Four push switches and three lamps on a mower's sloping keypad need a cover that keeps rain off them. It is bonded to a 42 × 100 mm circuit board, in a recess at least 105 mm across. From the board's middle, the switches lie at x −8 and y ±12 and ±35.5; their tops stand about 2 mm over the board. Round light pipes of 3 mm diameter and 2 mm length are to be held at (13, ±35) and (9, 0), with their undersides 2.6 mm over the board. Fingers, some in gloves, press the keys outdoors all season. The yearly need is 2,000.

A single rubber moulding can be seal, keys and springs at once. EPDM stands sun and rain and is pressed in a simple two-part mould.

The mat covers the whole board and is 4.2 mm thick. A pocket from below leaves a skin of 1.6 mm that a finger can push in, and a rim 3 mm wide all round for the bond. Under each key a 4 mm pip reaches down to about 2.25 mm over the board. That leaves some 0.2 mm of play, so the mat does not hold a switch down at rest.

The keys are 15 mm squares raised by 0.8 mm, so that a glove finds them; at a pitch of 23.5 to 24 mm they stay 8.5 mm or more apart. The lamp holes are 2.7 mm wide and grip the 3 mm light pipes without glue.

The model, in FreeCAD:

```python
"""Keymat."""

import math

import FreeCAD as App
import Part
from FreeCAD import Vector

KEYPAD = (42.0, 100.0)
KEYS, KEY_X, KEY = (-35.5, -12, 12, 35.5), -8.0, 15.0
LAMPS, LAMP_D = [(13, 35), (9, 0), (13, -35)], 3.0
KEYMAT_T = 4.2


def rounded_rect(width, height, radius, z=0.0):
    """Closed wire of a rounded rectangle centred on the Z axis."""
    x, y = width / 2 - radius, height / 2 - radius
    centres = [(x, y), (-x, y), (-x, -y), (x, -y)]
    arcs = [
        Part.makeCircle(radius, Vector(cx, cy, z), Vector(0, 0, 1), 90 * i, 90 * (i + 1))
        for i, (cx, cy) in enumerate(centres)
    ]
    edges = []
    for arc, following in zip(arcs, arcs[1:] + arcs[:1]):
        start = arc.valueAt(arc.LastParameter)
        end = following.valueAt(following.FirstParameter)
        edges += [arc, Part.makeLine(start, end)]
    return Part.Wire(edges)


def tapered_block(width, height, radius, z, depth, taper):
    """Rounded block that narrows upwards by the taper angle on every side."""
    inset = depth * math.tan(math.radians(taper))
    bottom = rounded_rect(width, height, radius, z)
    top = rounded_rect(width - 2 * inset, height - 2 * inset, radius - inset, z + depth)
    return Part.makeLoft([bottom, top], True, True)


mat = Part.Face(rounded_rect(*KEYPAD, 4)).extrude(Vector(0, 0, KEYMAT_T))

key = tapered_block(KEY, KEY, 3, KEYMAT_T, 0.8, 20)
mat = mat.multiFuse([key.translated(Vector(KEY_X, y, 0)) for y in KEYS])

mat = mat.cut(tapered_block(KEYPAD[0] - 6, KEYPAD[1] - 6, 2, 0, KEYMAT_T - 1.6, 2))

# pips 0.2 over the switches
pips = [Part.makeCylinder(2, 0.35, Vector(KEY_X, y, KEYMAT_T - 1.6 - 0.35)) for y in KEYS]
mat = mat.multiFuse(pips)

for x, y in LAMPS:
    mat = mat.cut(Part.makeCylinder(LAMP_D / 2 - 0.15, KEYMAT_T + 1, Vector(x, y, 0)))

result = mat.removeSplitter()
Part.show(result)
```
